Two star trackers on a satellite must keep their angle to each other. This part carries both under an equipment deck. The datum is the part's centre, x pointing outward.

- Deck: an open grid with M4 threads at x ±80, y ±45 mm. Screw heads may stand up into its openings.
- Trackers: 420 g each, hung below. Each has four M4 threads on a 44 mm square, centred at x −10, y ±60, and turned by ±20 degrees.
- A 22 mm tube passes through at x −22, y 0 and needs 2 mm of room all round.
- Launch: 10 g at right angles to the deck.
- Vacuum. Two a year.

The trackers' alignment matters more than strength, so both hang from one plate and not from two brackets that could shift apart. It is laser-cut from 4 mm aluminium, 178 by 200 mm, with no bends whose angle would need checking.

At 10 g the trackers pull 2 × 0.42 × 98 = 82 N. Taken as a beam across the 160 mm between the rails, at the section weakened most by the holes, that gives 82 × 160 / 4 / 443 = 7 MPa, and a sag of about 0.1 mm.

The tube's hole is 26 mm. All screw holes are 4.5 mm clearance, so the threads stay in the deck and the trackers. Corners are rounded to 10 mm.

CAD program (CadQuery, mm):

```python
"""Tracker plate."""

import cadquery as cq


def corners(dx, dy):
    return [(x, y) for x in (-dx / 2, dx / 2) for y in (-dy / 2, dy / 2)]


CLEAR = {2.5: 2.9, 3: 3.4, 4: 4.5, 5: 5.5, 6: 6.6}
RAIL_IN = 210
RAIL_OUT = 370
RAIL_MID, RAIL_PITCH = (RAIL_IN + RAIL_OUT) / 2, RAIL_OUT - RAIL_IN
UPRIGHT_R = 268
TUBE_D = 22
TUBE_PASS = TUBE_D + 4
TRACKER_AT = (280, 60)
TRACKER_SPLAY = 20
TRACKER_HOLES = corners(44, 44)
TRACKER_PLATE_HOLES = corners(RAIL_PITCH, 90)
TRACKER_PLATE_T = 4
TRACKER_PLATE_W = 200
TRACKERS = [
    cq.Location((TRACKER_AT[0], side * TRACKER_AT[1], 0), (0, 0, 1), side * TRACKER_SPLAY)
    for side in (-1, 1)
]


def make_tracker_plate():
    """One stiff plate keeps the two star trackers aligned."""
    tracker_points = [
        (cq.Location((-RAIL_MID, 0, 0)) * tracker * cq.Location((x, y, 0))).toTuple()[0]
        for tracker in TRACKERS
        for x, y in TRACKER_HOLES
    ]
    return (
        cq.Workplane("XY")
        .box(RAIL_PITCH + 18, TRACKER_PLATE_W, TRACKER_PLATE_T, centered=(True, True, False))
        .edges("|Z")
        .fillet(10)
        .faces(">Z")
        .workplane(origin=(0, 0, 0))
        .pushPoints(TRACKER_PLATE_HOLES)
        .hole(CLEAR[4])
        .pushPoints([(UPRIGHT_R - RAIL_MID, 0)])
        .hole(TUBE_PASS)
        .pushPoints(tracker_points)
        .hole(CLEAR[4])
    )


result = make_tracker_plate()
```
